A robot's forearm hangs on this piece, which also closes the gear room behind it. Origin: forearm axis, on the housing's front face; x right, z up, depth positive forward.

- Housing outline: (−36,−83) (102,−83) (133,−42) (133,38) (38,88) (−38,88) (−82,40) (−82,−34), corners rounded to 9 mm.
- Gear room's mouth in that face: merged circles of radius 73 about the origin, 47 about (75.3,−20.2) and 16.5 about (73.6,29.5).
- M5 threads: (31,80) (−33,80) (−75,34) (−75,−30) (−32,−76) (32,−76) (98,−75) (126,−38) (125,33) (80,57). Locating pins, 5 mm, 3 mm proud: (65,−76) (104,42).
- Crossed roller bearing 70 × 100 × 13, depth −17 to −4, clamped from behind by a ring 136 mm across, with five M5 threads on 126 mm, one of them at the top, and a 5 mm grease hole at (44.1,45.7).
- Shaft seal 80 × 100 × 7 in front.
- Adjusting bush, 32 mm across, 8 long, at (75.3,−20.4), from −16.6; it must turn, then lock.
- Screw heads on the forearm sweep past at +7, within radius 55.

Tilting moment: 412 N m. Grease behind. 300 yearly.

The two bearing places set the gear centres, so accuracy decides. The piece is milled from 6061-T6 plate, with both seats and the pin holes cut in one set-up. A casting would still need all those cuts.

The plate is 6 mm thick, 1 mm clear of the passing screw heads. A boss behind it, to −16.8, holds the bearing and the bush. The bearing's seat is 12.8 mm deep for a 13 mm ring, so the clamp ring always presses on the bearing, not on the boss. A 3 mm shoulder separates bearing and seal.

The 412 N m tilt acts over some 156 mm between top and bottom screws: 2.6 kN, shared by two or three M5 screws.

A set screw from the side locks the bush. Both lie inside the gear room, so the bush is set and locked before the plate goes onto the housing. A 1.6 mm deep groove follows the gear room inside the screws and takes a 2 mm cord. The pin holes are blind with flat floors, which leaves 1.5 mm of unbroken front face. A tapped port admits grease. The port and the five holes for the clamp ring's screws lead from the grease to the front face, so plug and screws each need a bonded seal under the head.

The model, in build123d:

```python
"""Gear plate. The forearm's axis lies at x = 0, z = 100 and the housing's front face at y = 144; y points forward."""

import math
from typing import NamedTuple
from build123d import *

class Holes(NamedTuple):
    """Holes entered from one side at one level. kind: drilled, reamed, tapped, tapped through, milled or bored."""
    side: str
    level: float
    at: list
    d: float
    depth: float
    kind: str = "drilled"


class Pocket(NamedTuple):
    """What a cutter clears inside an outline, from one side, between two levels. kind: pocket, face if it is open all round, or groove if it only follows the outline."""
    side: str
    top: float
    floor: float
    outline: list
    kind: str = "pocket"


class Gear(NamedTuple):
    """backlash: what each tooth is thinner than its half of the pitch."""
    module: float
    teeth: int
    start: float
    end: float
    backlash: float

    @property
    def radius(self):
        return self.module * self.teeth / 2

    @property
    def tip(self):
        return self.module * (self.teeth + 2)


def polar(radius, angle, centre=(0, 0)):
    return centre[0] + radius * math.cos(math.radians(angle)), centre[1] + radius * math.sin(math.radians(angle))


def circle_of(pcd, count, first=0, centre=(0, 0)):
    return [polar(pcd / 2, first + 360 * k / count, centre) for k in range(count)]


def slip_bore(bearing):
    """The H7 seat of an outer ring that slides in by hand."""
    return bearing[1] + (0.01 if bearing[1] < 30 else 0.02)


ELBOW_OFFSET = 100
LEAD_IN = 0.8
BACKLASH, SET_BACKLASH = 0.015, 0.004  # off each tooth: on fixed centres, and where an eccentric sets the mesh
PITCH = {3: 0.5, 4: 0.7, 5: 0.8, 6: 1, 8: 1.25, 10: 1.5, 12: 1.75, 16: 2}
CLEAR = {3: 3.4, 4: 4.5, 5: 5.5, 6: 6.6, 8: 9, 10: 11, 16: 18}
BEARING_70 = (70, 100, 13)
SEAL_80 = (80, 100, 7)
CORD = 2
GROOVE = 2.5
GEAR_CASE = [(x, ELBOW_OFFSET + z, 9) for x, z in ((-36, -83), (102, -83), (133, -42), (133, 38), (38, 88), (-38, 88), (-82, 40), (-82, -34))]
CASE_FRONT = 144
GEAR_PLATE = 6
GEAR_PLATE_SCREWS = [(x, ELBOW_OFFSET + z) for x, z in ((31, 80), (-33, 80), (-75, 34), (-75, -30), (-32, -76), (32, -76), (98, -75), (126, -38), (125, 33), (80, 57))]
GEAR_PLATE_DOWELS, J4_PLUG = [(65, ELBOW_OFFSET - 76), (104, ELBOW_OFFSET + 42)], polar(63.5, 46, (0, ELBOW_OFFSET))
BOSS_SCREWS = circle_of(126, 5, 90, (0, ELBOW_OFFSET))  # they draw the retainer onto the forearm's bearing
J4_WHEEL, J4_PINION = Gear(1, 139, 106, 120, SET_BACKLASH), Gear(1, 17, 105, 120.5, SET_BACKLASH)
J4_FIRST_WHEEL, J4_MOTOR_PINION = Gear(0.7, 125, 90, 98, BACKLASH), Gear(0.7, 17, 90, 99, BACKLASH)
J4_AXIS, J4_SHAFT_ANGLE = (0, ELBOW_OFFSET), -15
J4_SHAFT_AT = polar(J4_WHEEL.radius + J4_PINION.radius, J4_SHAFT_ANGLE, J4_AXIS)
J4_MOTOR_AT = polar(J4_FIRST_WHEEL.radius + J4_MOTOR_PINION.radius, 92, J4_SHAFT_AT)
MAIN_BEARING_AT, BEARING_NIP, BEARING_SHOULDER = 127, 0.2, 91  # the bearing's seat is short by the nip, so that the clamp ring (the retainer) grips even the narrowest bearing
PLATE_BOSS, PLATE_BOSS_RADIUS, BUSH_BOSS_RADIUS = MAIN_BEARING_AT + BEARING_NIP, 69, 22
BUSH_FROM = MAIN_BEARING_AT + 0.4  # the eccentric bush and its bearing lie sunk in the plate, clear of the retainer's rim
MAIN_BEARING_END = MAIN_BEARING_AT + BEARING_70[2]
BUSH, BUSH_LENGTH, BUSH_THROW = 32, 8, 0.2
BUSH_AT = polar(BUSH_THROW, J4_SHAFT_ANGLE - 90, J4_SHAFT_AT)
WAYS = {"+X": (1, 0, 0), "-X": (-1, 0, 0), "+Y": (0, 1, 0), "-Y": (0, -1, 0), "+Z": (0, 0, 1), "-Z": (0, 0, -1)}


def point(side, level, at=(0, 0)):
    """The point at that level along the side's axis; at gives the other two coordinates in the order x, y, z."""
    axis = "XYZ".index(side[-1])
    return Vector(*at[:axis], level, *at[axis:])


def outward(side):
    return 1 if side[0] == "+" else -1


def seat(side, level, at=(0, 0), turn=0):
    """A place whose z points out of that side."""
    return Plane(point(side, level, at), (0, 1, 0) if side[1] == "X" else (1, 0, 0), WAYS[side]).location * Rot(0, 0, turn)


def across(axis, level):
    return {"X": Plane.YZ.offset(level), "Y": Plane.XZ.offset(-level), "Z": Plane.XY.offset(level)}[axis]


def rounded(corners):
    """A face from corners (a, b) or (a, b, radius)."""
    turns = sum(p[0] * q[1] - q[0] * p[1] for p, q in zip(corners, [*corners[1:], corners[0]]))
    corners = list(corners if turns > 0 else reversed(corners))
    edges, ends = [], []
    for before, here, after in zip([corners[-1], *corners], corners, [*corners[1:], corners[0]]):
        corner, radius = Vector(here[:2]), here[2] if len(here) > 2 else 0
        back, on = (Vector(before[:2]) - corner).normalized(), (Vector(after[:2]) - corner).normalized()
        half = math.radians(back.get_angle(on)) / 2
        reach = radius / math.tan(half)
        ends.append((corner + back * reach, corner + on * reach))
        if radius:
            edges.append(Edge.make_three_point_arc(ends[-1][0], corner + (back + on).normalized() * (radius / math.sin(half) - radius), ends[-1][1]))
    edges += [Edge.make_line(a[1], b[0]) for a, b in zip(ends, [*ends[1:], ends[0]]) if (a[1] - b[0]).length > 1e-6]
    face = Face(Wire(edges))
    return face if face.normal_at().Z > 0 else -face


def prism(shape, axis, start, end, taper=0, mode=Mode.ADD):
    """Extrudes a face or a list of corners along an axis, from one level to another."""
    face = across(axis, start) * (rounded(shape) if isinstance(shape, list) else shape)
    way = Vector(WAYS["+" + axis]) * math.copysign(1, end - start)
    faces = [f if f.normal_at().dot(way) > 0 else -f for f in face.faces()]
    return extrude(faces, amount=abs(end - start), taper=taper, mode=mode)


def spun(corners, mode=Mode.ADD):
    """Revolves corners (r, z) about z."""
    return revolve(Plane.XZ * rounded(corners), Axis.Z, mode=mode)


def tapped(side, level, at, d, engaged):
    """Blind threads for screws that go in so far."""
    return Holes(side, level, at, d, engaged + 2 * PITCH[d], "tapped")


def band(face, width):
    return Face(face.outer_wire().offset_2d(width / 2), [face.outer_wire().offset_2d(-width / 2)])


def seal_groove(side, level, outline):
    """A face groove that squeezes its cord by a fifth."""
    return Pocket(side, level, level - outward(side) * 0.8 * CORD, outline, "groove")


def hole_shape(holes):
    """One hole, its mouth on z = 0: a tap's hole goes on at the core size, a bored seat has a lead-in."""
    r, depth = holes.d / 2, holes.depth
    corners = [(0, 0), (r, 0), (r, -depth), (0, -depth)]
    if holes.kind == "tapped":
        core, below = r - PITCH[holes.d] / 2, depth + 2 * PITCH[holes.d]
        corners[3:] = [(core, -depth), (core, -below), (0, -below)]
    if holes.kind == "bored":
        corners[1:2] = [(r + LEAD_IN, 0), (r, -LEAD_IN)]
    with BuildPart() as hole:
        spun(corners)
    return hole.part


def machine(cuts):
    """Takes faces, pockets and holes out of the part that is being built."""
    for cut in cuts:
        if isinstance(cut, Pocket):
            prism(band(cut.outline, GROOVE) if cut.kind == "groove" else cut.outline, cut.side[1], cut.top, cut.floor, mode=Mode.SUBTRACT)
        else:
            hole = hole_shape(cut)
            add([seat(cut.side, cut.level, at) * hole for at in cut.at], mode=Mode.SUBTRACT)


def gear_room(margin):
    """Round the J4 gears."""
    with BuildSketch() as room:
        for d, at in ((J4_WHEEL.tip, J4_AXIS), (J4_FIRST_WHEEL.tip, J4_SHAFT_AT), (28, J4_MOTOR_AT)):
            with Locations(at):
                Circle(d / 2 + margin)
    return room.face()


def gear_seal_line():
    """Between the gear room and the plate's screws."""
    with BuildSketch() as line:
        add(gear_room(4.8))
        corners = [v for v in line.vertices() if len({e.radius for e in line.edges() if e.distance_to(v) < 1e-4}) > 1]
        fillet(corners, 6)
    return line.face()


PLATE_FRONT, GEAR_SEAL_LINE = CASE_FRONT + GEAR_PLATE, gear_seal_line()
GEAR_PLATE_CUTS = [
    Holes("-Y", PLATE_BOSS, [J4_AXIS], slip_bore(BEARING_70), MAIN_BEARING_END - PLATE_BOSS, "bored"),
    Holes("-Y", MAIN_BEARING_END, [J4_AXIS], BEARING_SHOULDER, 4, "milled"),
    Holes("-Y", PLATE_BOSS, [BUSH_AT], BUSH, BUSH_FROM + BUSH_LENGTH - PLATE_BOSS, "bored"),
    Holes("-Y", PLATE_BOSS, BOSS_SCREWS, CLEAR[5], PLATE_FRONT - PLATE_BOSS),
    Holes("-Y", CASE_FRONT, GEAR_PLATE_SCREWS, CLEAR[5], GEAR_PLATE),
    Holes("-Y", CASE_FRONT, GEAR_PLATE_DOWELS, 4.8, 4.5, "milled"),  # to be reamed; their floors are flat, so that the front face stays whole
    Holes("-Y", PLATE_BOSS, [J4_PLUG], 5, 10),
    seal_groove("-Y", CASE_FRONT, GEAR_SEAL_LINE),
    tapped("+Y", PLATE_FRONT, [J4_PLUG], 6, 9),
    Holes("+Y", PLATE_FRONT, [J4_AXIS], SEAL_80[1], SEAL_80[2], "bored"),
]
PLATE_PIN_HOLES = Holes("-Y", CASE_FRONT, GEAR_PLATE_DOWELS, 5, 4, "reamed")
BUSH_LOCK = Holes("+X", J4_SHAFT_AT[0] + BUSH_BOSS_RADIUS, [(BUSH_FROM + BUSH_LENGTH / 2, BUSH_AT[1])], 4, BUSH_BOSS_RADIUS - BUSH / 2 + 1, "tapped through")


def gear_plate_boss():
    """The boss that holds both front bearings."""
    with BuildSketch() as boss:
        with Locations(J4_AXIS):
            Circle(PLATE_BOSS_RADIUS)
        with Locations(J4_SHAFT_AT):
            Circle(BUSH_BOSS_RADIUS)
        with Locations(Location(J4_AXIS, J4_SHAFT_ANGLE)):
            Rectangle(J4_WHEEL.radius + J4_PINION.radius, 2 * BUSH_BOSS_RADIUS, align=(Align.MIN, Align.CENTER))
        fillet([v for v in boss.vertices() if abs(math.dist((v.X, v.Y), J4_AXIS) - PLATE_BOSS_RADIUS) < 0.01 and v.X > 0], 9)
    return boss.face()


with BuildPart() as plate:
    prism(GEAR_CASE, "Y", CASE_FRONT, PLATE_FRONT)
    prism(gear_plate_boss(), "Y", PLATE_BOSS, CASE_FRONT)
    machine([*GEAR_PLATE_CUTS, PLATE_PIN_HOLES, BUSH_LOCK])

result = plate.part
```
